At each end of a small vehicle's welded steel tub, the top edge is a lip 2 mm thick that must hold the deck's M2.5 screws and stiffen the end wall. Measured from the wall's outer face, the lip reaches 14 mm inward, its inside bend ends at 4 mm, and the screws lie at 8 mm: one in the middle and one 79 mm to each side. Screw tips end 5 mm below the lip's top. The side walls are 164 mm apart. A push on the nose puts about 470 N on the lip, over its middle 48 mm. The deck comes off for service. There are 600 such lips a year.

The 2 mm lip alone is less than one screw diameter of thread. It is also too weak as a beam: 235 x (82 - 12) N mm on 2 x 14²/6 mm³ is about 250 MPa, over the yield of S235.

A flat bar under the lip cures both. At 3 mm thick it brings the thread to 5 mm, two diameters, and ends level with the screw tips. At 10 mm wide it fills the flat between the bend and the lip's edge. Together they see about 170 MPa.

S235 welds to the tub. The bar is sawn 163.5 mm long, which leaves 0.25 mm at each end. Its three holes lie 1 mm off the centre line, toward the wall. They are drilled and tapped together with the lip after welding, so the threads run on from one to the other.

CAD program (CadQuery, mm):

```python
"""Nut strip. The origin is the middle of its top face, 9 mm inward from the end wall's outer face; +y points to that wall and +z up."""

import cadquery as cq

TUB_W = 170
TUB_L = 334
PAN_LIP = 14
SIDE_T = 3
PAN_W = TUB_W - 2 * SIDE_T
STRIP_L, STRIP_W, STRIP_T = PAN_W - 0.5, 10, 3  # flat bars that thicken the lips for the deck's screws
STRIP_Y = TUB_L / 2 - PAN_LIP + STRIP_W / 2
DECK_SCREW_X, DECK_PITCH = 79, 79.5
DECK_SCREW_Y = 2 * DECK_PITCH
DECK_SCREWS = [(s * DECK_SCREW_X, k * DECK_PITCH) for s in (-1, 1) for k in range(-2, 3)] + [(0, s * DECK_SCREW_Y) for s in (-1, 1)]
M2_5 = 2.5
LIP_TAPS = [(x, y) for x, y in DECK_SCREWS if abs(y) == DECK_SCREW_Y]
STRIP_TAPS = [(x, y - STRIP_Y) for x, y in LIP_TAPS if y > 0]

strip = (
    cq.Workplane("XY")
    .rect(STRIP_L, STRIP_W)
    .extrude(-STRIP_T)
    .pushPoints(STRIP_TAPS)
    .hole(M2_5)
)

result = strip
```
